A rover's wheel hangs on the end of this shaft, with no bearing beyond it. Datum: the motor-side face of the last gear, z toward the wheel.

- Gear: reamed bore 3.50 mm, z = 0 to 3, transmitting up to 0.26 N m. It is pressed on from the motor end.
- Another gear passes at z = -0.8.
- Bushes: 4.01 mm bore, at z = 3.9 to 7.9 and 13.4 to 17.4. The inner one's end face takes outward thrust.
- Around the axis between gear and inner bush, a radius of 4.2 mm is free.
- Hub: 4.00 mm bore from z = 17.8 to 26.3, with an M3 set screw at z = 21.6.
- Wheel: 49 N at worst, at z = 28.3. 590 rpm.
- 3,000 a year.

Bending sets the diameter. From the outer bush's middle to the wheel is 12.9 mm, so 49 N gives 632 N mm. On a 3.97 mm shaft (6.14 mm³) that is 103 MPa, comfortable for C45. The shaft is plain from the collar to the flat, so no groove or step weakens it at the outer bush.

A collar of 6 x 0.8 mm does two jobs: the gear is pressed against it, and it runs 0.1 mm from the inner bush to take outward thrust. The gear seat is 3.53 mm, a press fit in the 3.50 bore.

The shaft is turned from bar, then journal and seat are ground in one holding, so the gear runs true to the bushes. The journal has 0.04 mm of play in the bushes.

A flat 1.5 mm from the axis covers the last 6.5 mm, under the set screw. The shaft ends at z = 26, 0.3 mm inside the hub's bore.

CAD program (CadQuery, mm):

```python
"""Output shaft. Plain from the collar to the flat, where the wheel bends it most. The collar holds it outward and the hub inward."""

import cadquery as cq

WHEEL_W = 3
WHEEL_BORE, WHEEL_PRESS, LEAD_IN = 3.5, 0.03, 0.3
COLLAR_D, COLLAR_L = 6, 0.8  # the output gear's stop, and the shaft's thrust face
SHAFT_D, SHAFT_L, FLAT_L, FLAT_AT = 3.97, 26, 6.5, 1.5


r, seat, collar = SHAFT_D / 2, (WHEEL_BORE + WHEEL_PRESS) / 2, COLLAR_D / 2
shaft = (
    cq.Workplane("XZ")
    .polyline([(0, 0), (seat - LEAD_IN, 0), (seat, LEAD_IN), (seat, WHEEL_W), (collar, WHEEL_W), (collar, WHEEL_W + COLLAR_L),
               (r, WHEEL_W + COLLAR_L), (r, SHAFT_L - LEAD_IN), (r - LEAD_IN, SHAFT_L), (0, SHAFT_L)])
    .close()
    .revolve(360, (0, 0), (0, 1))
)
flat = cq.Workplane("XY", origin=(0, FLAT_AT, SHAFT_L - FLAT_L)).box(SHAFT_D, SHAFT_D, FLAT_L, centered=(True, False, False))

result = shaft.cut(flat)
```
